This block holds a robot's knee servo and carries the lower leg, a separate claw.

Datum: knee axis at x = y = 0; the servo's case extends towards -x; z runs towards its output.
- Servo: case from x = 10.1 to -30.3, 20 mm wide, 26.7 mm deep below its ears. Ears' underside at z = 5, holes at x = 14.65 and -34.85, y = ±5. Two tapping screws 2.9 x 9.5 mm hold the front ear, at x = 14.65. Its flat lead, 1.3 x 3.9 mm, leaves the end at x = 10.1.
- The thigh's plates are at z = 21.5 and -27.5. A 5 mm pin with a 13 mm flange is pressed in on the axis, seated at z = -25.5.
- The claw lies against a face at z = -12. Two M3 bolts join it through the servo's rear ear holes.
- Claw loads: 8.4 N in its plane, 123 mm from the bolts, and 11 N sideways at the tip.
- A bar of the thigh passes 20.5 mm from the axis.
- 120 a year; owners make spares at home.

The bolts are only 10 mm apart, so 8.4 N at 123 mm puts 8.4 x 123 / 10 = 103 N across each. Plain bolt holes would let the claw rock by their clearance. I ream a 5 mm seat, 3.7 mm deep, round each bolt for a ring dowel. The walls beside these seats are only about 1.7 mm thick: the weak place to watch.

The block is PETG, printed on the pads that carry the servo's ears, with the claw's face up for reaming. A band 12 mm deep surrounds the case, and a deeper cup round the output's end has a 3.6 mm floor for the pin. The cup's corners are rounded 5 mm, which keeps them within 19.7 mm of the axis.

The lead folds into a notch while the servo slides in. It then turns back behind a 10 x 9.5 mm window in the end wall and leaves by a groove under the case.

The part in build123d (millimetres):

```python
"""Knee cradle."""

from functools import cache
from build123d import *

UP = (Align.CENTER, Align.CENTER, Align.MIN)
DOWN = (Align.CENTER, Align.CENTER, Align.MAX)
CUT = Mode.SUBTRACT
LEAD_IN = 0.4
PRINT_PLAY = 0.2
SERVO_L, SERVO_W = 40.4, 20
SERVO_NOSE = 10.1  # from the output to the near end of the case
SERVO_MID = SERVO_NOSE - SERVO_L / 2
SERVO_DOWN = 26.7
EAR_PITCH = (49.5, 10)
EAR_HOLES = [(SERVO_MID + end * EAR_PITCH[0] / 2, side * EAR_PITCH[1] / 2) for end in (1, -1) for side in (1, -1)]
LEAD_W = 3.9
LEAD_Z = 4 - SERVO_DOWN
EAR_SEAT = 5
SEATED = Pos(0, 0, EAR_SEAT)
BEARING_BORE = 5
PIN_HOLE_DEPTH = 4
CRADLE_W, CRADLE_R, BAND, CUP, CUP_BACK = 25.5, 5, 12, 25.5, -8
CRADLE_FRONT, CRADLE_BACK, PAD_R = 17.5, -39, 2
POCKET_L, POCKET_W = SERVO_L + 0.5, SERVO_W + 0.5  # the standard servo's window
FLOOR = EAR_SEAT - SERVO_DOWN - PRINT_PLAY
EAR_PILOT = 2.5
EAR_PILOT_DEPTH = 9
WINDOW_W, WINDOW_H, WINDOW_R, WINDOW_Z = 10, 9.5, 2, -16.5
NOTCH_W, NOTCH_L, NOTCH_R = 5, 4.5, 1  # the lead folds into this notch while the servo slides in
GROOVE_Y, GROOVE_W, GROOVE_H = 7, 5, 1.7  # the lead's groove under the servo
GROOVE_Z, EXIT_Z = FLOOR - GROOVE_H / 2, EAR_SEAT + LEAD_Z
TURN_ROOM = 15.5  # the lead turns back within this reach
CLAW_SCREWS = EAR_HOLES[2:]
CLAW_HOLE = 3.4
SLEEVE_REAM, SLEEVE_SEAT, SLEEVE_DRILL, SLEEVE_DEPTH = 5, 3.7, 4.8, 4.2
FLIP = Rot(180, 0, 0)
CUP_FACE = Pos(0, 0, -CUP) * FLIP
CRADLE_SEATS = [Pos(*hole, -BAND) * FLIP for hole in CLAW_SCREWS]


@cache
def bore(*steps):
    """A stepped hole down from z = 0, with a lead-in: (diameter, depth) for each step."""
    mouth, points, top = steps[0][0] / 2, [], LEAD_IN
    for diameter, depth in steps:
        points += [(diameter / 2, -top), (diameter / 2, -depth)]
        top = depth
    with BuildPart() as hole:
        with BuildSketch(Plane.XZ):
            Polygon((0, 0), (mouth + LEAD_IN, 0), *points, (0, -top), align=None)
        revolve(axis=Axis.Z)
    return hole.part


def sleeve_seat():
    """Reamed for a claw's ring dowel; the bolt's hole goes on through."""
    with BuildPart() as seat:
        add(bore((SLEEVE_REAM, SLEEVE_SEAT), (SLEEVE_DRILL, SLEEVE_DEPTH), (CLAW_HOLE, BAND + EAR_SEAT)))
        with Locations((0, 0, -SLEEVE_DEPTH)):  # the drill's point
            Cone(0, SLEEVE_DRILL / 2, 0.3 * SLEEVE_DRILL, align=DOWN)
    return seat.part


@cache
def cradle():
    """Band, cup and the pads for the ears, before the servo's room is cut."""
    with BuildPart() as body:
        with BuildSketch(Plane.XZ):
            Polygon((CRADLE_BACK, 0), (CRADLE_BACK, -BAND), (CUP_BACK, -BAND), (CUP_BACK, -CUP), (CRADLE_FRONT, -CUP), (CRADLE_FRONT, 0), align=None)
        extrude(amount=CRADLE_W / 2, both=True)
        fillet(body.edges().filter_by(Axis.Z).group_by(Axis.X)[-1], CRADLE_R)
        fillet(body.edges().filter_by(Axis.Z).group_by(Axis.X)[0], 2)
        with BuildSketch():
            with Locations(((CRADLE_FRONT + CRADLE_BACK) / 2, 0)):
                RectangleRounded(CRADLE_FRONT - CRADLE_BACK, SERVO_W, PAD_R)
        extrude(amount=EAR_SEAT)
    return body.part


@cache
def servo_room(side):
    """What each cradle gives up: the pocket, the lead's way on that side, the ear screws' pilots and the idler pin's hole."""
    with BuildPart() as room:
        with Locations((SERVO_MID, 0, FLOOR)):
            Box(POCKET_L, POCKET_W, EAR_SEAT - FLOOR, align=UP)
        for height, length in ((0, POCKET_L), (EAR_SEAT, POCKET_L + 2 * LEAD_IN)):  # lead-ins on the side walls and on the pads
            with BuildSketch(Plane.XY.offset(height)):
                with Locations((SERVO_MID, 0)):
                    Rectangle(length, POCKET_W + 2 * LEAD_IN)
            extrude(amount=-LEAD_IN, taper=45)
        with Locations(((CUP_BACK + TURN_ROOM) / 2, side * GROOVE_Y, GROOVE_Z)):
            Box(TURN_ROOM - CUP_BACK, GROOVE_W, GROOVE_H)
        with Locations(((SERVO_NOSE + TURN_ROOM) / 2, side * (GROOVE_Y + (GROOVE_W - NOTCH_W) / 2) / 2, FLOOR - GROOVE_H)):
            Box(TURN_ROOM - SERVO_NOSE, GROOVE_Y + (GROOVE_W + NOTCH_W) / 2, EXIT_Z + LEAD_W / 2 - FLOOR + GROOVE_H, align=UP)
        with BuildSketch(Plane.XY.offset(FLOOR)):
            with Locations((SERVO_NOSE, 0)):
                RectangleRounded(2 * NOTCH_L, NOTCH_W, NOTCH_R)
        extrude(amount=EAR_SEAT - FLOOR)
        with Locations(SEATED), Locations(*EAR_HOLES):
            add(bore((EAR_PILOT, EAR_PILOT_DEPTH)))
        with Locations(CUP_FACE):
            add(bore((BEARING_BORE, PIN_HOLE_DEPTH)))
    return room.part


@cache
def end_window():
    with BuildPart() as window:
        with BuildSketch(Plane.YZ.offset(SERVO_NOSE)):
            with Locations((0, WINDOW_Z)):
                RectangleRounded(WINDOW_W, WINDOW_H, WINDOW_R)
        extrude(amount=CRADLE_FRONT - SERVO_NOSE)
    return window.part


with BuildPart() as knee:
    add(cradle())
    add(servo_room(1), mode=CUT)
    add(end_window(), mode=CUT)
    with Locations(*CRADLE_SEATS):
        add(sleeve_seat(), mode=CUT)

result = knee.part
```
